Two motor leads, 1.2 mm thick, run down through the hand-turned wrist of an electric hand and twist as it swings 90 degrees each way. They need a lining that keeps them off the metal edges.

Take the lower face of the wrist's aluminium spigot as datum. A 9 mm bore runs from there up to the top of the wrist plate, 16.1 mm higher, and has a sharp edge at the top. At the datum the bore opens into a recess 12.1 mm across and 1.1 mm deep. A 3 mm thick ring with a 9.6 mm bore is screwed on below the datum face and can retain your part. The leads' plug, 4.9 × 4 mm in section, must pass through after everything is fitted. There is no load beyond the leads' rubbing. Quantity: 1,000 a year.

Rubbing leads want a smooth, slippery edge, so the bush is acetal. It is turned from rod, the short end in a second chucking; the volume doesn't call for a mould.

The plug's diagonal is 6.3 mm, so a 7.5 mm bore passes it. The outside is 8.9 mm, which slips into the 9 mm bore and leaves a 0.7 mm wall.

An 11.5 × 1 mm flange lies in the 1.1 mm recess. The retaining ring shuts it in with 0.1 mm of play and doesn't squeeze it, so no glue or press fit is needed.

The bush is 20.1 mm long and stands 0.5 mm out of the metal at each end: above the wrist plate, and below the ring. The leads therefore bend over acetal, whose bore is chamfered 0.3 mm at both mouths.

The model, in CadQuery:

```python
"""Lead bush."""

import cadquery as cq

FLOAT = 0.1  # end play between machined faces
PLATE_TOP = 5
SOCKET_T = 11
LEAD_BORE, LEAD_WAY, LEAD_FLANGE_D, LEAD_FLANGE_T = 9, 7.5, 11.5, 1  # the bush that lines the leads' way and passes their plug
CLAMP_T = 3

SPIGOT_END = -SOCKET_T - FLOAT
LEAD_BUSH_R, LEAD_BUSH_ENDS = (LEAD_BORE - FLOAT) / 2, (-CLAMP_T - 0.5, PLATE_TOP - SPIGOT_END + 0.5)

flange = cq.Workplane("XY").circle(LEAD_FLANGE_D / 2).extrude(LEAD_FLANGE_T)

result = (
    cq.Workplane("XY", origin=(0, 0, LEAD_BUSH_ENDS[0]))
    .circle(LEAD_BUSH_R)
    .extrude(LEAD_BUSH_ENDS[1] - LEAD_BUSH_ENDS[0])
    .faces("<Z or >Z")
    .edges()
    .chamfer(0.2)
    .union(flange)
    .faces(">Z")
    .workplane(origin=(0, 0, 0))
    .hole(LEAD_WAY)
    .faces("<Z or >Z")
    .edges(cq.selectors.RadiusNthSelector(0))
    .chamfer(0.3)
)
```
